This link joins shoulder and elbow of a 50 kg robot. Datum is the shoulder axis: y along it, z toward the elbow axis, which is parallel at z = 870.

The shoulder reducer offers a 245 mm spigot, its face at y = 105, with fifteen M12 on a 206 mm circle. The elbow's is 165 mm, at y = 142, with twelve M10 on 135 mm. Their screws go in from the far side. Peak torques are 7,800 and 4,000 N m.

Three cables, an air hose and an earth wire enter on the shoulder axis, past a 112 mm seal whose lip runs on the link at y = 209. All but the earth wire leave rearward at z = 690. Rubber buffers, 50 mm across, stop the link about 250 and 280 mm from the shoulder axis, at y = 59 and 80. The elbow's buffers strike it 142 mm from the elbow axis, at y = 108 to 138. Coolant mist; 1,500 a year.

The link must be stiff and hollow, with cables inside, so I cast it in ductile iron round sand cores. Aluminium of the same size would bend more than twice as far.

Between the hubs runs a closed beam with 12 mm walls, 166 x 83 mm at its waist. As a plain rectangular tube it would have about 37 MPa at 7,800 N m; its bevelled and rounded corners raise that to about 50 MPa. It widens toward both hubs.

Each hub is an open pocket, so the screws go in from outside. Their heads bear on floors 28 mm thick at the shoulder and 22 mm at the elbow. Milled recesses, 5 and 4 mm deep, centre the two spigots.

The cables enter a 98 mm bore, whose inner edge is rounded where they turn toward the beam. A cast saddle keeps them up so that they cross on a slant, and they leave by a 36 mm hole. Covers close a window at the shoulder and the elbow's pocket. One lug above the shoulder and one under the elbow meet the buffers.

The part in build123d (millimetres):

```python
"""Lower arm."""

from collections import namedtuple
from functools import cache
from math import acos, atan2, cos, degrees, hypot, pi, radians, sin, tan
from build123d import *

AXES = {"x": Vector(1, 0, 0), "y": Vector(0, 1, 0), "z": Vector(0, 0, 1)}
PITCH = {4: 0.7, 5: 0.8, 6: 1, 8: 1.25, 10: 1.5, 12: 1.75, 20: 2.5}
TAP_DRILL = {4: 3.3, 5: 4.2, 6: 5, 8: 6.8, 10: 8.5, 12: 10.2, 20: 17.5}
CLEARANCE = {4: 4.5, 5: 5.5, 6: 6.6, 8: 9, 10: 11, 12: 13.5, 20: 24}
Pocket = namedtuple("Pocket", "axis top floor discs rim mouth island flanks", defaults=(None, None, 0, False))
Drilling = namedtuple("Drilling", "at out d depth kind drilled")


def across(axis, at):
    return {"x": Plane.YZ.offset(at), "y": Plane.XZ.offset(-at), "z": Plane.XY.offset(at)}[axis]


def spot(axis, at, centre=(0, 0)):
    return across(axis, at).from_local_coords(tuple(centre))


def facing(axis, at, way=1, centre=(0, 0), turn=0):
    """The place of a round piece whose z runs along the axis, and whose x stands at turn from u toward v."""
    plane = across(axis, at)
    return Plane(spot(axis, at, centre), plane.x_dir * cos(radians(turn)) + plane.y_dir * sin(radians(turn)), AXES[axis] * way).location


def polar(radius, angle, centre=(0, 0)):
    return centre[0] + radius * cos(radians(angle)), centre[1] + radius * sin(radians(angle))


def ring(pcd, count, centre=(0, 0), turn=0):
    return [polar(pcd / 2, turn + (k + 0.5) * 360 / count, centre) for k in range(count)]


def groups(pcd, count, each, step, centre=(0, 0), turn=0):
    return [polar(pcd / 2, turn + (k + 0.5) * 360 / count + (i - (each - 1) / 2) * step, centre) for k in range(count) for i in range(each)]


def grid(us, vs):
    return [(u, v) for u in us for v in vs]


def disc(d, centre=(0, 0)):
    return [(*centre, d / 2)]


def rounded(corners, radius=0):
    """The discs that round a polygon's corners; a corner's third number is a radius of its own."""
    discs = []
    for a, b, c in zip([corners[-1], *corners], corners, [*corners[1:], corners[0]]):
        arrive, leave = atan2(b[1] - a[1], b[0] - a[0]), atan2(c[1] - b[1], c[0] - b[0])
        bend = (leave - arrive + pi) % (2 * pi) - pi
        r = (b[2] if len(b) > 2 else radius) * (1 if bend > 0 else -1)
        discs.append((*polar(r / cos(bend / 2), degrees(arrive + bend / 2) + 90, b), r))
    return discs


def oblong(u0, u1, v0, v1, radius=0):
    return rounded([(u0, v0), (u1, v0), (u1, v1), (u0, v1)], radius)


def inset(discs, by):
    return [(u, v, r - by) for u, v, r in discs]


def band(discs):
    """For each disc, the points where the band meets it, is half way round it, and leaves it."""
    normals = [degrees(atan2(b[1] - a[1], b[0] - a[0]) - acos((a[2] - b[2]) / hypot(b[0] - a[0], b[1] - a[1]))) for a, b in zip(discs, [*discs[1:], discs[0]])]
    arcs = []
    for (u, v, r), first, last in zip(discs, [normals[-1], *normals], normals):
        sweep = (last - first) % 360 - (360 if r < 0 else 0)
        arcs.append([polar(r, first + sweep * part, (u, v)) for part in (0, 0.5, 1)])
    return arcs


def seat(axis, top, floor, d, centre=(0, 0), cored=0, mouth=None, island=0):
    return Pocket(axis, top, floor, disc(d, centre), (d - cored) / 2 if cored else None, mouth, island)


def drilling(at, out, d, depth, kind="drill", drilled=None):
    return Drilling(Vector(at), Vector(out).normalized(), d, depth, kind, drilled or depth + (3 * PITCH[d] if kind == "tap" else 1 if kind == "ream" else 0))


def holes(axis, top, bottom, spots, d, kind="drill"):
    return [drilling(spot(axis, top, s), AXES[axis] * (top - bottom), d, abs(top - bottom), kind) for s in spots]


def zero_mark(axis, at, radius, angle, centre=(0, 0)):
    """A drilled dot on a round face. It stands opposite its mate across the joint when the axis is at its zero."""
    return drilling(spot(axis, at, polar(radius, angle, centre)), spot(axis, 0, polar(1, angle)), *ZERO_DOT)


def mouth_of(hole, proud=0):
    return Plane(hole.at + hole.out * proud, z_dir=hole.out).location


class Bolts(namedtuple("Bolts", "axis head face spots size length")):
    """A set of screws: their heads bear at head, and their thread begins at face."""

    @property
    def way(self):
        return 1 if self.head > self.face else -1

    def clearances(self):
        return holes(self.axis, self.head, self.face - self.way, self.spots, CLEARANCE[self.size])

    def taps(self):
        return holes(self.axis, self.face, self.head - self.way * (self.length + 2 * PITCH[self.size]), self.spots, self.size, "tap")

    def places(self, frame):
        return [frame * facing(self.axis, self.head, self.way, s) for s in self.spots]


STOCK, DRAFT, LEAD_IN = 3, 1.2, 0.5
ZERO_DOT = (3, 1.5)  # finds the right motor turn, within which the absolute encoder gives the zero
ARM_LENGTH = 870
ARM_TOP = (0, ARM_LENGTH)
Reducer = namedtuple("Reducer", "outside pilot spigot flange grip body end output length bore gear bolts out_bolts cord face_ring zones bearing closed")
J2_REDUCER = Reducer(326, 280, 22, 38, 25, 284, 89, 245, 97, 50, 48, (304, 16, 10, 40), (206, 3, 5, 15, 12), 3, 60, (17, 31, 57, 71), None, False)
J3_REDUCER = Reducer(232, 190, 18, 58, 30, 194, 77, 165, 85, 40, 38, (212, 16, 8, 45), (135, 3, 4, 22, 10), 3, 50, (15, 27, 51, 63), None, False)


def output_bolts(unit, axis, head, face, length, centre=(0, 0), turn=0):
    return Bolts(axis, head, face, groups(*unit.out_bolts[:4], centre, turn), unit.out_bolts[4], length)


J2_FACE = 30
J3_FACE = 75
J2_OUT = J2_FACE - J2_REDUCER.spigot + J2_REDUCER.length
J3_OUT = J3_FACE - J3_REDUCER.spigot + J3_REDUCER.length
ENTRY_FLANGE = 3
SHEET = 3
CABLE_HUB = 122
CABLE_BORE = 98
CABLE_SEAM = 209
BEAM = [(20, 104, 140, 215, 155, 72), (130, 104, 158, 215, 122, 70), (240, 116, 172, 216, 100, 64), (350, 128, 180, 219, 90, 56), (460, 136, 185, 222, 85, 52),
        (570, 140, 186, 223, 83, 50), (675, 141, 187, 223, 84, 52), (770, 141, 192, 223, 94, 68), (860, 141, 198, 223, 110, 90)]
ARM_WALL, ARM_SKIRT, ARM_INNER, HUB_FLOOR, HUB_POCKET = 12, 71, 100, 135, 256
LOW_HUB = [(0, ARM_SKIRT - 4), (165, ARM_SKIRT, 3), (165, 166, 26), (0, 176)]
TOP_INNER, TOP_FLOOR, TOP_FACE, TOP_ROOM, LOW_FACE = 138, 166, 226, 194, 218
TOP_HUB = [(0, TOP_INNER - 6), (118, TOP_INNER - 6, 10), (118, TOP_FACE + 6), (0, TOP_FACE + 6)]
TOP_COVER, LOW_COVER = [(*ARM_TOP, 116), (0, 784, 44)], oblong(-60, 60, 136, 270, 12)
LOW_WINDOW, CHANNEL = oblong(-40, 40, 156, 250, 15), 29
CHANNEL_ROOF, CHANNEL_MOUTH, SADDLE_AT, SADDLE_TOP, SADDLE = 197, 8, 100, 167, 12
ARM_LUG, LUG_WEB, ARM_LUG_HALF = oblong(33, 160, 168, 285, 16), oblong(76, 130, 130, 178, 5), 88
ELBOW_LUG, ELBOW_LUG_SIDES = {109: (158, 157, 158), 158: (159, 178, 180)}, (239, 270, 279)  # by y, the radii at its corners; its flanks meet the buffers of J3
ARM_EXIT = (180, 690)
ARM_EXIT_FACE = -92
ARM_EXIT_BORE = 36
ARM_ENTRY_FIXING = [(0, -23), (0, 23)]
ARM_ENTRY_BOLTS = Bolts("x", ARM_EXIT_FACE - ENTRY_FLANGE, ARM_EXIT_FACE, [(ARM_EXIT[0], ARM_EXIT[1] + v) for _, v in ARM_ENTRY_FIXING], 4, 12)
J2_OUT_BOLTS = output_bolts(J2_REDUCER, "y", HUB_FLOOR - 2, J2_OUT, 50, turn=90)
J3_OUT_BOLTS = output_bolts(J3_REDUCER, "y", TOP_FLOOR - 2, J3_OUT, 40, ARM_TOP)
TOP_COVER_BOLTS = Bolts("y", TOP_FACE + SHEET, TOP_FACE, ring(215, 6, ARM_TOP), 6, 12)
LOW_COVER_BOLTS = Bolts("y", LOW_FACE + SHEET, LOW_FACE, grid((-50, 50), (146, 260)), 6, 12)
HUB_PINS = [polar(139, a) for a in (0, 180, 320)]  # hold-down holes for machining
RIM_PINS, FLOOR_PINS = [polar(108, a, ARM_TOP) for a in (0, 180)], ring(100, 3, ARM_TOP)  # the same, under the upper cover
ARM_EARTH = Bolts("y", HUB_FLOOR + 1, HUB_FLOOR, [(0, -25)], 6, 12)
ARM_CUTS = [
    seat("y", ARM_INNER, J2_OUT, J2_REDUCER.output, mouth=ARM_INNER),
    seat("y", TOP_INNER - 4.5, TOP_INNER, J3_REDUCER.body + 8, ARM_TOP),
    seat("y", TOP_INNER, J3_OUT, J3_REDUCER.output, ARM_TOP, mouth=TOP_INNER),
    Pocket("y", TOP_FACE + 6, TOP_FACE, inset(TOP_COVER, -6), 44),
    Pocket("y", LOW_FACE + 4, LOW_FACE, inset(LOW_COVER, -5), 34), seat("y", CABLE_SEAM + STOCK, CABLE_SEAM, CABLE_HUB + 6, cored=CABLE_BORE - 6),
    *[seat("y", HUB_FLOOR, J2_OUT_BOLTS.head, 22, s) for s in J2_OUT_BOLTS.spots],
    *[seat("y", TOP_FLOOR, J3_OUT_BOLTS.head, 22, s) for s in J3_OUT_BOLTS.spots],
    *J2_OUT_BOLTS.clearances(), *J3_OUT_BOLTS.clearances(), *TOP_COVER_BOLTS.taps(), *LOW_COVER_BOLTS.taps(),
    *holes("y", 169, ARM_INNER - 1, HUB_PINS, 8), *holes("y", TOP_FACE + STOCK + 1, TOP_INNER - 3, RIM_PINS, 8), *holes("y", TOP_FLOOR, TOP_INNER - 6, FLOOR_PINS, 8),
    *holes("x", ARM_EXIT_FACE, -50, [ARM_EXIT], ARM_EXIT_BORE), *ARM_ENTRY_BOLTS.taps(), *ARM_EARTH.taps(),
    zero_mark("y", ARM_SKIRT + 7, LOW_HUB[1][0], 180), zero_mark("y", TOP_INNER + 8, TOP_HUB[1][0], 180, ARM_TOP)]


def outline(discs):
    if len(discs) == 1:
        return Face(Wire.make_circle(discs[0][2], Plane((*discs[0][:2], 0))))
    arcs, edges = band(discs), []
    for (_, _, r), arc, following in zip(discs, arcs, [*arcs[1:], arcs[0]]):
        edges += [Edge.make_three_point_arc(*arc)] if r else []
        edges.append(Edge.make_line(arc[2], following[0]))
    return Face(Wire(edges))


def prism(discs, axis, start, end, mode=Mode.ADD):
    extrude(across(axis, start) * outline(discs), abs(end - start), dir=AXES[axis] * (1 if end > start else -1), mode=mode)


def lofted(axis, sections, mode=Mode.ADD, ruled=True):
    loft([across(axis, at) * outline(discs) for at, discs in sections], ruled=ruled, mode=mode)


def drafted(discs, axis, widest, *ends, mode=Mode.ADD):
    """A body that has its outline at widest and narrows by the draft toward its ends."""
    sections = [(at, inset(discs, abs(at - widest) * tan(radians(DRAFT)))) for at in sorted((widest, *ends))]
    if len(discs) == 1:
        turned([(0, sections[0][0]), *[(d[0][2], at) for at, d in sections], (0, sections[-1][0])], axis, discs[0][:2], mode)
    else:
        lofted(axis, sections, mode)


def draft_faces(pull, *limits):
    """Trims the part to the limits (u0, u1, v0, v1) at the parting, with draft to both sides."""
    drafted(oblong(*limits, 8), pull, 0, -240, 240, mode=Mode.INTERSECT)


def turned(section, axis="z", centre=(0, 0), mode=Mode.ADD):
    """A body of revolution from its half section (radius, place along the axis)."""
    origin, outward = spot(axis, 0, centre), across(axis, 0).x_dir
    revolve(Plane(origin, outward, outward.cross(AXES[axis])) * outline(rounded(section)), Axis(origin, AXES[axis]), mode=mode)


def round_off(part, axis, at, radius):
    """Rounds the outer edges of the faces that lie across the axis there."""
    faces = part.faces().filter_by_position(Axis((0, 0, 0), AXES[axis]), at - 0.01, at + 0.01)
    fillet([edge for face in faces for edge in face.outer_wire().edges()], radius)


def blend(part, radius, near=None):
    """Fillets the seam that the last feature made, or the one near a point."""
    fillet(part.edges().sort_by_distance(near)[0] if near else part.edges(Select.NEW), radius)


@cache
def drill_shape(d, depth, kind, drilled):
    core = (TAP_DRILL[d] if kind == "tap" else d) / 2
    with BuildPart() as shape:
        turned([(0, -drilled - 0.6 * core), (core, -drilled), *([(core, -depth), (d / 2, -depth)] if kind == "tap" else []), (d / 2, 1.5), (0, 1.5)])
    return shape.part


def machine(cuts):
    for cut in (c for c in cuts if isinstance(c, Pocket)):
        way = 1 if cut.top > cut.floor else -1
        top, (u, v, r), inner = cut.top + 0.2 * way, cut.discs[0], cut.island / 2
        if cut.island:
            turned([(inner, cut.floor), (r, cut.floor), (r, top), (inner - LEAD_IN - 0.2, top), (inner, cut.mouth - way * LEAD_IN)], cut.axis, (u, v), Mode.SUBTRACT)
        elif cut.mouth is not None:
            turned([(0, cut.floor), (r, cut.floor), (r, cut.mouth - way * LEAD_IN), (r + LEAD_IN + 0.2, top), (0, top)], cut.axis, (u, v), Mode.SUBTRACT)
        else:
            prism(cut.discs, cut.axis, cut.floor, top, Mode.SUBTRACT)
    if drills := [mouth_of(c) * drill_shape(*c[2:]) for c in cuts if isinstance(c, Drilling)]:
        add(drills, mode=Mode.SUBTRACT)


def round_mouth(face, back, radius, centre=(0, 0)):
    """Takes from a core the wall between face and back, which runs into the J2 cable bore with that radius."""
    near, far = CABLE_BORE / 2 - 1, ARM_LENGTH
    corners = [(near, back), (far, back), (far, face), (near, face, radius)]
    turned(corners if face > back else corners[::-1], "y", centre, Mode.SUBTRACT)


def beam_section(inner, bevel, outer, half, flat):
    lean = tan(radians(DRAFT + 0.3))
    side = [(half, inner + half * lean, 16), (half, bevel, 34), (flat, outer - flat * lean, 26)]
    return rounded([(0, inner, 40), *side, (0, outer, 40), *[(-x, y, r) for x, y, r in side[::-1]]])


@cache
def arm_body():
    with BuildPart() as body:
        drafted(ARM_LUG, "x", 0, -ARM_LUG_HALF, ARM_LUG_HALF)
        for way in (-1, 1):
            round_off(body, "x", way * ARM_LUG_HALF, 6)
        lofted("z", [(z, beam_section(*sizes)) for z, *sizes in BEAM], ruled=False)
        turned(LOW_HUB, "y")
        drafted(LUG_WEB, "x", 0, 12 - ARM_LUG_HALF, ARM_LUG_HALF - 12)
        prism(disc(CABLE_HUB + 20), "y", HUB_FLOOR, CABLE_SEAM + STOCK + 0.5)
        with BuildPart():
            turned(TOP_HUB, "y", ARM_TOP)
            prism(inset(TOP_COVER, -1), "y", TOP_FACE - 24, TOP_FACE + 6)
            draft_faces("x", TOP_INNER - 4.5, TOP_FACE + 5, 0, 2 * ARM_LENGTH)
        with BuildPart():
            prism(inset(LOW_COVER, -1), "y", LOW_FACE - 20, LOW_FACE + 6)
            draft_faces("x", 0, LOW_FACE + 4, 135.2, 270.8)
        with BuildPart():
            lofted("y", [(y, rounded([ARM_TOP, *[polar(radius, a, ARM_TOP) for radius, a in zip(radii, ELBOW_LUG_SIDES)]], 4)) for y, radii in ELBOW_LUG.items()])
            draft_faces("x", min(ELBOW_LUG) + 1, TOP_FACE, 0, 2 * ARM_LENGTH)
        drafted(disc(60, ARM_EXIT), "x", 0, ARM_EXIT_FACE)
        blend(body, 6)
    return body.part


@cache
def arm_cores():
    with BuildPart() as cores:
        turned([(0, HUB_FLOOR), (HUB_POCKET / 2, HUB_FLOOR, 6), (HUB_POCKET / 2, 265), (0, 270)], "y")
        prism(disc(CABLE_HUB), "y", HUB_FLOOR - 1, CABLE_SEAM + STOCK, Mode.SUBTRACT)
        prism(oblong(-CHANNEL - 7, CHANNEL + 7, 0, HUB_POCKET), "y", HUB_FLOOR - 1, CABLE_SEAM - 5, Mode.SUBTRACT)
        prism(disc(CABLE_BORE), "y", HUB_FLOOR, CABLE_SEAM + 5)
        with BuildPart():
            prism(oblong(-CHANNEL, CHANNEL, HUB_FLOOR + 4, CHANNEL_ROOF + CHANNEL_MOUTH / 2 + 1, 8), "z", 0, 170)
            round_mouth(CHANNEL_ROOF, CABLE_SEAM, CHANNEL_MOUTH)
            prism([(y, SADDLE_AT, SADDLE / 2) for y in (HUB_FLOOR, SADDLE_TOP - SADDLE / 2)], "x", -CHANNEL, CHANNEL, Mode.SUBTRACT)
        room = [(max(z, 145), inset(beam_section(*sizes), ARM_WALL)) for z, *sizes in BEAM[1:-1]]
        lofted("z", room[:-1] + [(750, room[-1][1])], ruled=False)
        prism(oblong(-40, 40, TOP_FLOOR + 2, TOP_FACE - 22, 8), "z", 735, 800)
        prism(inset(ARM_LUG, 14), "x", -ARM_LUG_HALF + 16, ARM_LUG_HALF - 16)
        prism(LOW_WINDOW, "y", LOW_FACE - 30, LOW_FACE + 30)
        turned([(0, TOP_FLOOR), (TOP_ROOM / 2, TOP_FLOOR, 6), (TOP_ROOM / 2, 270), (0, 274)], "y", ARM_TOP)
        turned([(0, 70), (119, 74), (119, TOP_INNER - 3), (95, TOP_INNER - 2), (0, TOP_INNER - 2)], "y", ARM_TOP)
        turned([(0, 20), (146, 25), (146, ARM_INNER), (0, ARM_INNER)], "y")
        prism(rounded([(-175, -175), (175, -175), (175, -35), (0, 0), (-175, -35)]), "y", ARM_SKIRT - 10, ARM_INNER)
    return cores.part


body = arm_body()
cores = arm_cores()
cuts = ARM_CUTS

with BuildPart() as casting:
    add(body)
    add(cores, mode=Mode.SUBTRACT)
    machine(cuts)

result = casting.part
```
